A cable terminal is held in its connector housing by one plastic finger. Your part goes in from the rear afterwards and stops that finger from lifting; if the finger is still up, your part must not go home.

Zero is the rear end of a 1.0 mm wide floor rib, your forward stop; plus is towards the cable. The room is round, 8.7 mm across at −3.3 and 8.9 at +8.5, where a seal bears on you. Up to +6.7, two side cheeks leave a gap of 5.2 to 5.4 mm. The finger is 4 mm wide, its back an oval 3.15 mm above the axis, its nose at +1.0 and tip at +4.2. It lifts 0.55 mm to release.

You are threaded over the terminal first: oval, 5.8 × 3.8 mm, with a 1.6 mm wide key reaching 3.45 mm from the axis. Operators will not look which way up you are. Service runs to 105 °C, and we need 2,000,000 a year.

A ring with two like prongs fits either way up. It is moulded in PBT with 30% glass, stiff enough to back up the finger, and shaped for a straight pull with the parting at the ring's rear face.

The prongs are 10 mm long. Whichever is on top runs 0.1 mm above the finger's back and 0.1 mm inside the room's wall, so the finger can lift only 0.2 mm of the 0.55 mm that it needs. A finger still lifted stands in the prong's way.

Both prongs are forked, and the lower fork bottoms on the floor rib. Their tips narrow to 2.6 mm, so they turn the part into line between the cheeks as it enters. The ring is 1.8 mm long with a 6.0 mm bore, 0.1 mm clear of the terminal on each side, and has two notches for the key. At the notches 0.8 mm of wall remains.

The part in FreeCAD (millimetres):

```python
"""Lock reinforcement.

x runs along the axis towards the cable, z is up; the brief's zero, the rear end of the floor rib, is at x = STOP_X = 20.3.
"""

from math import radians, sqrt, tan

import FreeCAD as App
import Part
from FreeCAD import Vector

DRAFT = 0.5
LEAN = tan(radians(DRAFT))
EDGE_R = 0.2
SOFT_R = 0.3
PITCH = 2.0  # of the pins, and of the centres of every oval
ROOM_X = 11.3
ROOM_R = 4.3
LOCK_X = 21.3
LOCK_R = 3.15
CHEEK_Y = 2.55
RIB_W = 1.0
SLIDE = 0.1
CLEAR = 0.15
PASS_R = 3.0
HEAD_X = 20.4
STOP_X = HEAD_X - SLIDE
POLE_W = 1.6
POLE_R = 3.45
PRONG_X, SLEEVE_X, SLEEVE_END, POINT_Y, POINT_L = 17.0, 27.0, 28.8, 1.3, 2.5
FAR = 12  # past every piece


def above_and_below(corners):
    return [*((u, -v) for u, v in reversed(corners)), *corners]


def polygon(corners, z=0):
    """The face with these corners, square to z."""
    points = [Vector(x, y, z) for x, y in corners]
    return Part.Face(Part.makePolygon(points + points[:1]))


def round_ended(x, y, z, end_y):
    """The wire square to the axis at x: flats at -z and z, from -y to y, and arcs out to -end_y and end_y."""
    a, b = Vector(x, -y, -z), Vector(x, y, -z)
    c, d = Vector(x, y, z), Vector(x, -y, z)
    return Part.Wire([
        Part.LineSegment(a, b).toShape(),
        Part.Arc(b, Vector(x, end_y, 0), c).toShape(),
        Part.LineSegment(c, d).toShape(),
        Part.Arc(d, Vector(x, -end_y, 0), a).toShape(),
    ])


def oval(x, radius):
    """The wire of an oval, square to the axis at x."""
    return round_ended(x, PITCH / 2, radius, PITCH / 2 + radius)


def room_r(x):
    return ROOM_R + (x - ROOM_X) * LEAN


length = SLEEVE_X - PRONG_X
sleeve = polygon([
    (PRONG_X, PASS_R),
    (PRONG_X, room_r(PRONG_X) - SLIDE),
    (SLEEVE_END, room_r(SLEEVE_END) - SLIDE),
    (SLEEVE_END, PASS_R),
]).revolve(Vector(0, 0, 0), Vector(1, 0, 0), 360)

# The upper prong fills the room above the finger's back
lock_r = LOCK_R + SLIDE + (LOCK_X - PRONG_X) * LEAN
lock = Part.makeLoft([oval(PRONG_X, lock_r), oval(SLEEVE_X, lock_r - length * LEAN)], True, True)
mouth = Part.makeLoft(
    [oval(PRONG_X, LOCK_R + SLIDE + SOFT_R), oval(PRONG_X + 2 * SOFT_R, LOCK_R + SLIDE)], True, True
)
sleeve = sleeve.cut(lock).cut(mouth)

# The points turn it in between the cheeks while it can still be held; the lower fork stops on the floor rib
flank, fork = CHEEK_Y + (PRONG_X - ROOM_X) * LEAN - SLIDE, RIB_W / 2 + CLEAR
prongs = polygon(
    above_and_below([
        (STOP_X, fork),
        (PRONG_X, fork + SLIDE),
        (PRONG_X, POINT_Y),
        (PRONG_X + POINT_L, flank + POINT_L * LEAN),
        (SLEEVE_X, flank + length * LEAN),
        (SLEEVE_X, FAR),
        (SLEEVE_END, FAR),
    ]),
    -FAR,
).extrude(Vector(0, 0, 2 * FAR))
sleeve = sleeve.common(prongs)

# two notches pass the terminal's key
key_r, key_z = POLE_R + SLIDE, POLE_W / 2 + SLIDE
key_y = sqrt(key_r**2 - key_z**2)
notches = Part.Face(round_ended(SLEEVE_X, key_y, key_z, key_r)).extrude(Vector(SLEEVE_END - SLEEVE_X, 0, 0))
along_x = [e for e in notches.Edges if abs(e.Vertexes[0].X - e.Vertexes[-1].X) > 1e-6]
notches = notches.makeFillet(EDGE_R + SLIDE, along_x)

result = sleeve.cut(notches).removeSplitter()
Part.show(result)
```
